Two of these pads under a warehouse robot meet a dock's sprung contacts several times a day and pass the charging current.

- The pad lies in a plastic pocket, 50.6 x 22.6 mm and 2 mm deep, with corner radii of 5 mm. Its working face must stand at least 2 mm outside the pocket.
- Two M4 countersunk screws hold it, 14 mm each side of its middle. Each runs through a brass sleeve, 7 mm across, which ends level with the pocket's floor and bears on the pad's back. One screw and its sleeve also carry the current to the cable lug behind. Nothing may stand out of the working face.
- Current 15 A at 48 V.
- The dock presses with about 20 N and rubs slightly.
- Dust and some damp; the face must not tarnish.
- 800 a year.

Copper carries the current, and nickel plating keeps its face from tarnishing. The shape is flat, so it is laser cut, then drilled and countersunk.

Thickness follows from the pocket and the screw heads. At 4.76 mm the pad stands 2.76 mm outside the pocket. The 9 mm countersinks take 2.25 mm, which leaves 2.5 mm of copper under each head and puts the heads level with the face.

The current hardly matters at this size: beside a countersink there is still 13 x 4.76 = 62 mm² of section, so 15 A gives about 0.24 A/mm². The outline is 50 x 22 mm with 5 mm corners, 0.3 mm smaller than the pocket on every side.

The model, in build123d:

```python
"""Charge contact."""

import math
from build123d import *

def sin(angle):
    return math.sin(math.radians(angle))


def cos(angle):
    return math.cos(math.radians(angle))


PLATE = 4.76
CLEAR = {3: 3.4, 4: 4.5, 5: 5.5, 6: 6.6, 8: 9, 10: 11}
COUNTERSINK = {4: 9, 5: 11.2}
CONTACT = (50, 22)
CONTACT_SCREW = 14


def shifted(points, by, angle=0):
    return [(by[0] + x * cos(angle) - y * sin(angle), by[1] + x * sin(angle) + y * cos(angle)) for x, y in points]


def both_ends(points):
    return [*points, *shifted(points, (0, 0), 180)]


def countersunk(points, d, top):
    """For ISO 10642 heads."""
    with Locations(*((x, y, top) for x, y in points)):
        CounterSinkHole(CLEAR[d] / 2, COUNTERSINK[d] / 2, counter_sink_angle=90)


def slab(length, width, low, high, radius=0, at=(0, 0), mode=Mode.ADD):
    with BuildSketch(Plane.XY.offset(low)) as plan:
        with Locations(at):
            RectangleRounded(length, width, radius) if radius else Rectangle(length, width)
    extrude(plan.sketch, high - low, mode=mode)


with BuildPart() as contact:
    slab(*CONTACT, 0, PLATE, 5)
    countersunk(both_ends([(CONTACT_SCREW, 0)]), 4, PLATE)

result = contact.part
```
